The payload plate of a round robot overhangs its front posts, and we need a stiffener, two a robot and 2,000 a year, that lies in the 22.5 mm space between this plate and the tray below it. Taking the post's axis as datum, with the robot's centre 121 mm inboard and 10 ahead, the load comes down as 300 N at a 12 mm standoff 100 mm ahead and 14 outboard, a second standoff stands 80 mm behind, and small brackets at the rim reach in to 207.5 mm from the robot's centre. The 40 mm post below is fixed by three M4 screws and two 4 mm pins on a 32 mm circle, and on one side of the robot a cable passes its middle in a grommet that needs a 14 mm hole. One screw lies straight ahead of the post's axis and the others 120° to either side of it; one pin lies straight behind, the other 60° from straight ahead toward the robot's right. This pattern is the same on both posts, not mirrored.

With 300 N at 100 mm, the bending moment over the post is 30 N m. A flat strip in this low space would be limp, so I fold 3 mm S235 into a channel, 56 mm wide and the full 22.5 mm high, open upward. Its web lies on the tray and its edges back the upper plate. Even with the 14 mm cable hole in the web, the stress over the post is about 40 MPa.

It runs from 152 mm ahead of the post to 66 behind. The front outer corner then lies 205.8 mm from the robot's centre, just inside the rim brackets, and the rear end clears the second standoff by 8 mm.

The 12.5 mm standoff hole is made on both sides of the middle line, so one piece serves left and right. These holes lie close to the bends and are drilled after folding, so they stay round.

The part in FreeCAD (millimetres):

```python
"""Head rib. A channel between the two plates, which carries the overhang ahead of the post.

The origin lies on the tray's upper face, 10 mm ahead of the post's axis; -y is the robot's front, +x its left.
"""

import math
import FreeCAD as App
import Part
from FreeCAD import Vector

FRAME_T = 3
CLEAR = {2.5: 2.9, 3: 3.4, 4: 4.5, 5: 5.5, 6: 6.6}  # ISO 273 clearance holes
POST_PCR = 16
POST_SCREW_START = 30
POST_PIN_HOLE = 4.2
SIDE_X = 121
SIDE_POST_Y = 10
RING_H = 22.5
PAYLOAD_SEAT_D = 12
PAYLOAD_HOLES = [(0, 90), (0, -90), (0, 180), (0, -180), (180, 0), (-180, 0), (135, 90), (-135, 90), (135, -90), (-135, -90)]
HEAD_RIB_W, HEAD_RIB_Y, HEAD_RIB_HOLE, LED_WAY = 56, (-142, 76), PAYLOAD_SEAT_D + 0.5, 14


def circle_of(count, r, start=0, x=0, y=0):
    return [(x + r * math.cos(a), y + r * math.sin(a)) for a in (math.radians(start + 360 * k / count) for k in range(count))]


def post_screws(*posts):
    return [p for x, y in posts for p in circle_of(3, POST_PCR, POST_SCREW_START, x, y)]


def post_pins(*posts):
    """Two pins between the screws, so that a post fits one way only."""
    return [p for x, y in posts for p in circle_of(3, POST_PCR, POST_SCREW_START + 60, x, y)[:2]]


def pair(x, y):
    return [(x, y), (-x, y)]


def rounded_block(w, bottom, top, r):
    """A block along the rib, with its two long lower edges rounded."""
    block = Part.makeBox(w, back - front, top - bottom, Vector(-w / 2, front, bottom))
    edges = [e for e in block.Edges
             if abs(e.CenterOfMass.z - bottom) < 1e-6 and abs(abs(e.CenterOfMass.x) - w / 2) < 1e-6]
    return block.makeFillet(r, edges)


front, back = HEAD_RIB_Y
(x, y), post = PAYLOAD_HOLES[-2], (0, SIDE_POST_Y)

# a folded sheet, with an inside radius of one thickness
rib = rounded_block(HEAD_RIB_W, 0, RING_H, 2 * FRAME_T)
rib = rib.cut(rounded_block(HEAD_RIB_W - 2 * FRAME_T, FRAME_T, RING_H + 1, FRAME_T))

holes = []
for d, places in ((CLEAR[4], post_screws(post)), (POST_PIN_HOLE, post_pins(post)), (LED_WAY, [post]), (HEAD_RIB_HOLE, pair(x - SIDE_X, y))):
    for px, py in places:
        holes.append(Part.makeCylinder(d / 2, FRAME_T + 2, Vector(px, py, -1)))
rib = rib.cut(holes)

result = rib
Part.show(result)
```
